Up to 16 A enters this conductor from one 4 mm² lead at (121, -13) and leaves through eight outlet contacts. With x along the row and y up, six contacts stand at y = -7, at x = -170.3, -146.7, -102.8, -79.2, -35.3 and -11.7, with feet running 5 mm past their 7 mm leaves toward +x. Two stand at y = 4, at x = 30.5 and 85, with 9 mm leaves and feet toward -x. Moulded ribs clamp the conductor along y = -13. The neutral conductor lies in the same plane; near the last two contacts its lower edge is at y = 10, and at y = 1 from x = 39 to 53 and 93.5 to 107.5. An earth conductor crosses in front, its near face 3 mm away, and that gap must be kept. The air inside is warm and dry. Production is 20,000 a year.

Because earth crosses only 3 mm in front, this rail has to be flat, with nothing folded up between contacts. It is stamped from 0.8 mm copper strip, and the contacts are resistance welded on before tin plating.

The bar runs straight along y = -13, 6 mm wide. That is 4.8 mm², so 16 A flows at 3.3 A/mm². Even if all of it ran the full 292 mm, the loss would be 16² × 1.05 milliohm = 0.27 W.

Lugs of the same width lie under each contact and its foot. Six of them adjoin the bar. The other two climb 17 mm, passing behind the earth conductor, and end at y = 7, which leaves 3 mm to neutral.

The lead is hooked into a 3 mm eye at the bar's end and soldered. The eye has a rim of 1.5 mm all round, and the bar's corners are rounded by 0.6 mm.

The model, in FreeCAD:

```python
"""Line rail."""

import FreeCAD as App
import Part
from FreeCAD import Vector

# IEC 60320 C13, 10 A, in pairs
C13_AT = (-156.5, -89, -21.5)
C13_SOCKETS = (-11.8, 11.8)
C13_PIN = (-2, -7)
C13_LEAF = 7
# IEC 60320 C19, 16 A
C19_AT = (37, 91.5)
C19_PIN = (-6.5, 4)
C19_LEAF = 9
FOOT = 5
RAIL_T, RAIL_CORNER = 0.8, 0.6
EYE = 3  # the lead is hooked into the eye and soldered
LINE_EYE_X = 121
RAIL_WIDTH, RAIL_Y = 6, -13

c13_pins = [x + socket + C13_PIN[0] for x in C13_AT for socket in C13_SOCKETS]
c19_pins = [x + C19_PIN[0] for x in C19_AT]

bar_start = c13_pins[0] - C13_LEAF / 2
bar_end = LINE_EYE_X + RAIL_WIDTH / 2
bar = Part.makeBox(
    bar_end - bar_start,
    RAIL_WIDTH,
    RAIL_T,
    Vector(bar_start, RAIL_Y - RAIL_WIDTH / 2, -RAIL_T),
)

# C13 contacts stand on lugs that adjoin the bar, with their feet towards +x
c13_contacts = [
    Part.makeBox(
        C13_LEAF + FOOT,
        C13_PIN[1] - RAIL_Y + RAIL_WIDTH,
        RAIL_T,
        Vector(x - C13_LEAF / 2, RAIL_Y - RAIL_WIDTH / 2, -RAIL_T),
    )
    for x in c13_pins
]

# C19 contacts are carried on legs, with their feet towards -x
c19_legs = [
    Part.makeBox(
        RAIL_WIDTH,
        C19_PIN[1] - RAIL_Y,
        RAIL_T,
        Vector(x - RAIL_WIDTH / 2, RAIL_Y, -RAIL_T),
    )
    for x in c19_pins
]
c19_contacts = [
    Part.makeBox(
        C19_LEAF + FOOT,
        RAIL_WIDTH,
        RAIL_T,
        Vector(x - C19_LEAF / 2 - FOOT, C19_PIN[1] - RAIL_WIDTH / 2, -RAIL_T),
    )
    for x in c19_pins
]

strip = bar.multiFuse(c13_contacts + c19_legs + c19_contacts).removeSplitter()
upright_edges = [e for e in strip.Edges if e.BoundBox.ZLength > RAIL_T / 2]
strip = strip.makeFillet(RAIL_CORNER, upright_edges)

eye = Part.makeCylinder(EYE / 2, RAIL_T, Vector(LINE_EYE_X, RAIL_Y, -RAIL_T))

result = strip.cut(eye)
Part.show(result)
```
